Background: a vacuum gauge is clamped to its chamber by a nut that turns while the gauge stays still. Heights are from the nut's mouth.

Requirements:
- Thread 9/16-18 onto the chamber's male fitting; 19.05 mm spanner.
- Pushes a gland whose collar, 12.65 across, has its back face at 17.5. Behind the collar is an 8.9 neck up to 20.6, its end tapered by 0.3 at 20 degrees, then a 6.35 stem.
- Slides back at least 10 mm along the stem, where a boss with an 11 mm end face stops it at 31.6. It must not pass over the boss.
- Finds its way back onto the neck when started 0.7 off centre.
- The gasket lies from 12.0 to 12.7; helium must reach it from outside.
- Remade many times, stainless on stainless, without seizing.
- 5,000 a year.

Hexagon bar already has the spanner flats, so the nut is sawn from it, turned and threaded. It is 316, with silver on the thread and inner shoulder because bare stainless would gall over repeated remakes.

The thread runs 11 deep from a countersunk mouth. Beyond it a 12.9 bore clears the collar and ends in the shoulder at 17.5. The back bore is 9.1: 0.2 over the neck, yet too small to pass over the boss.

Where the back bore meets the shoulder, a 20 degree cone widens it by 0.5 a side. With the neck's 0.3 taper and 0.1 of clearance, that takes up 0.9 of offset, more than the 0.7 asked.

At 20.6 long it leaves 11 mm of travel to the boss, and 3.1 of metal behind the shoulder. A 1.5 mm hole through one flat, centred at 12.5, opens onto the gasket for the helium test.

The part in build123d (millimetres):

```python
"""Nut."""

from math import radians, tan
from build123d import *

NUT_FLATS = 19.05
NUT_CORNERS = 21.5
NUT_H = 20.6
NUT_HEX_H, NUT_CONE_H, NUT_COLLAR_D, NUT_EDGE = 16.8, 17.4, 17.8, 0.4
NUT_BEVEL = (NUT_CORNERS - NUT_FLATS) / 2 * tan(radians(30))
NUT_THREAD = 14.29
NUT_THREAD_L = 11
NUT_MOUTH_D = 15
NUT_BORE, NUT_BACK_BORE = 12.9, 9.1
NUT_LEAD = 0.5
LEAD_ANGLE = 20
LEAK_D, LEAK_Z, LEAK_TURN = 1.5, 12.5, 150  # leak test hole at the gasket
BEAD_Z = 12.7
COLLAR_H = 4.8
UP = (Align.CENTER, Align.CENTER, Align.MIN)

with BuildPart() as nut:
    with BuildSketch(Plane.XZ) as section:
        Polygon((0, 0), (NUT_FLATS / 2, 0), (NUT_CORNERS / 2, NUT_BEVEL), (NUT_CORNERS / 2, NUT_HEX_H),
                (NUT_COLLAR_D / 2, NUT_CONE_H), (NUT_COLLAR_D / 2, NUT_H), (0, NUT_H), align=None)
        fillet(section.vertices().group_by(Axis.Y)[-1].sort_by(Axis.X)[-1], NUT_EDGE)
    revolve()
    with BuildSketch():
        RegularPolygon(NUT_FLATS / 2, 6, major_radius=False)
    extrude(amount=NUT_H, mode=Mode.INTERSECT)
    with Locations(-Plane.XY):
        CounterBoreHole(NUT_BACK_BORE / 2, NUT_BORE / 2, BEAD_Z + COLLAR_H)
        CounterSinkHole(NUT_THREAD / 2, NUT_MOUTH_D / 2, NUT_THREAD_L, 90)
    with Locations(-Plane.XY.offset(BEAD_Z + COLLAR_H)):
        CounterSinkHole(NUT_BACK_BORE / 2, NUT_BACK_BORE / 2 + NUT_LEAD, counter_sink_angle=2 * LEAD_ANGLE)
    with Locations(Pos(0, 0, LEAK_Z) * Rot(0, 0, LEAK_TURN) * Rot(0, 90, 0)):
        Cylinder(LEAK_D / 2, NUT_FLATS, align=UP, mode=Mode.SUBTRACT)

result = nut.part
```
